Please design an end cover for the skid tubes of a small drone. Each craft has four tube ends, which makes 2,000 a year.

The tube is carbon, 10 mm outside and 8 mm inside. Measured from its cut end, 11 mm is free; there a rubber ring of 18 mm diameter begins, which the cover should keep from creeping outward. The tube's axis runs 10 mm above the ground, on foam sleeves, and the cover should stay clear of the ground when the craft stands level.

In a bad nose-down landing one end may take the whole 51 N along the tube. The cut edge is sharp and must not reach hands or crop. It has to go on and come off by hand, and live with mud, sun and spray.

A soft cap that grips by stretch needs no fastener. EPDM stands sun and water, and it is pressed in a closed mould that parts at the cap's mouth.

The bore is 9.5 mm on a 10 mm tube, so the rubber stretches by about 5%. It grips over about 10 mm of the free tube, and its mouth then sits against the ring and holds it. A small lead-in at the mouth starts it over the cut edge.

The end is 2 mm thick. With 51 N on the tube's 28 mm² edge, it sees 1.8 MPa, which the rubber can bear without being cut through.

Outside it is 13 mm across, leaving 1.75 mm of wall and 3.5 mm of air above the ground. The outside tapers slightly toward the closed end, and a 2.5 mm radius there slides over stubble.

CAD program (build123d, mm):

```python
"""Skid cap. Open at z = 0."""

from build123d import *

TUBE_D = 10
SOFT_BORE = TUBE_D - 0.5
CAP_D, CAP_L, CAP_END = 13, 13, 2


def half_section(*points):
    """A closed outline of (radius, z) to revolve about Z; a point with a third number is reached by an arc of that radius."""
    with BuildSketch(Plane.XZ) as section:
        with BuildLine():
            for a, b in zip(points, points[1:] + points[:1]):
                RadiusArc(a[:2], b[:2], b[2]) if len(b) == 3 else Line(a[:2], b[:2])
        make_face()
    return section.sketch


bore = SOFT_BORE / 2
with BuildPart() as cap:
    revolve(half_section((bore + 0.4, 0), (CAP_D / 2, 0), (CAP_D / 2 - 0.2, CAP_L - 2.5), (CAP_D / 2 - 2.7, CAP_L, -2.5), (0, CAP_L),
                         (0, CAP_L - CAP_END), (bore, CAP_L - CAP_END), (bore, 0.6)), Axis.Z)

result = cap.part
```
